Under a seasoning hopper this slide opens and shuts an outlet 42 mm wide and 22 mm long, in a gap 2.5 mm high between side strips 46.6 mm apart. Measured from the outlet's middle toward its air cylinder, the hopper's flange ends at 31 mm, and in the shut position the 8 mm rod, tapped M4 in its end and with a washer on it, ends at 35.7 mm and 17 mm above the outlet's plate; the rod then draws the slide back 30 mm, and the outlet may open only in the second 15 mm, because a second blade, hung from a 10 mm post under the slide at 25 mm, has to shut first. The cylinder pushes with 141 N through crumb that tends to pack; five a year.

The timing fixes the leading edge. It has to pass the outlet's front rim, at −11 mm, after 15 mm of travel, so at rest it lies at −26 mm. At full stroke it stands at +4 mm and 15 mm of the outlet is open.

I laser-cut the slide from 2 mm 304, which leaves 0.5 mm in the gap's height. It is 46 mm wide, with 0.3 mm a side to the strips. Just before the edge of the hopper's flange it narrows to a 32 mm tab, which is bent up behind the flange to meet the rod and has a 4.5 mm hole on the rod's axis. The push bends the tab at its root: 141 x 15.8 mm on a section of 32 x 2 mm gives 104 MPa, half of 304's yield.

A square edge would shove crumbs ahead of it and pack them. I bevel the top at 30° down to a blunt 0.5 mm, so the edge gets under the crumbs and lifts them.

CAD program (FreeCAD, mm):

```python
"""Gate slide, shut. The origin is at the outlet's middle, on the slide's underside, 0.2 mm above the outlet's plate; y runs toward the cylinder."""

import math

import FreeCAD as App
import Part
from FreeCAD import Vector

THICK_SHEET = 2
CLEAR = {3: 3.4, 4: 4.5, 5: 5.5, 6: 6.6, 8: 9}
GATE_CYLINDER = dict(side=29, length=65, holes=18, screw=4, rod=8, out=4.5, stroke=30)
PLINTH = (90, 45)
PLINTH_Z = PLINTH[1] + THICK_SHEET
CASE_D = 142
CASE_H = 206
CASE_Z = PLINTH_Z + CASE_H
OUTLET = (42, 22)
GATE_W = 46
GATE_Z = 270
GATE_TAB = 32
GATE_WASHER = 0.8
GATE_LIFT = 0.2
GATE_OPEN = 15  # each blade opens so far; the one has shut before the other opens, so the hopper never runs through
GATE_TIP, GATE_LAND, GATE_BEVEL = GATE_OPEN - OUTLET[1] / 2 - GATE_CYLINDER["stroke"], 0.5, 30
BACK = Vector(0, 1, 0)


def bent(t, end, top):
    """The section of a bent sheet, with an inside radius of one thickness."""
    y, z = end - 2 * t, 2 * t  # the bend's centre
    c = math.sqrt(0.5)
    outer = Part.Arc(Vector(0, y, 0), Vector(0, y + 2 * t * c, z - 2 * t * c), Vector(0, end, z))
    inner = Part.Arc(Vector(0, end - t, z), Vector(0, y + t * c, z - t * c), Vector(0, y, t))
    return Part.Face(Part.Wire([
        Part.makeLine(Vector(0, 0, 0), Vector(0, y, 0)),
        outer.toShape(),
        Part.makeLine(Vector(0, end, z), Vector(0, end, top)),
        Part.makeLine(Vector(0, end, top), Vector(0, end - t, top)),
        Part.makeLine(Vector(0, end - t, top), Vector(0, end - t, z)),
        inner.toShape(),
        Part.makeLine(Vector(0, y, t), Vector(0, 0, t)),
        Part.makeLine(Vector(0, 0, t), Vector(0, 0, 0)),
    ]))


GATE_END = CASE_D / 2 - GATE_CYLINDER["out"] - GATE_CYLINDER["stroke"] - GATE_WASHER
GATE_RISE = GATE_Z - CASE_Z - GATE_LIFT


def gate_slide_bent():
    t = THICK_SHEET
    tab = bent(t, GATE_END, GATE_RISE + 5).translated(Vector(-GATE_TAB / 2, 0, 0)).extrude(Vector(GATE_TAB, 0, 0))
    blade = Part.makeBox(GATE_W, GATE_END - 4 * t - GATE_TIP, t, Vector(-GATE_W / 2, GATE_TIP, 0))
    hole = Part.makeCylinder(CLEAR[4] / 2, 3 * t, Vector(0, GATE_END - 2 * t, GATE_RISE), BACK)
    return tab.fuse(blade).removeSplitter().cut(hole)


bevel = Part.makeBox(GATE_W, 8, THICK_SHEET, Vector(-GATE_W / 2, -4, 0))
bevel.Placement = App.Placement(Vector(0, GATE_TIP, GATE_LAND), App.Rotation(Vector(1, 0, 0), GATE_BEVEL)) * bevel.Placement

result = gate_slide_bent().cut(bevel).removeSplitter()
Part.show(result)
```
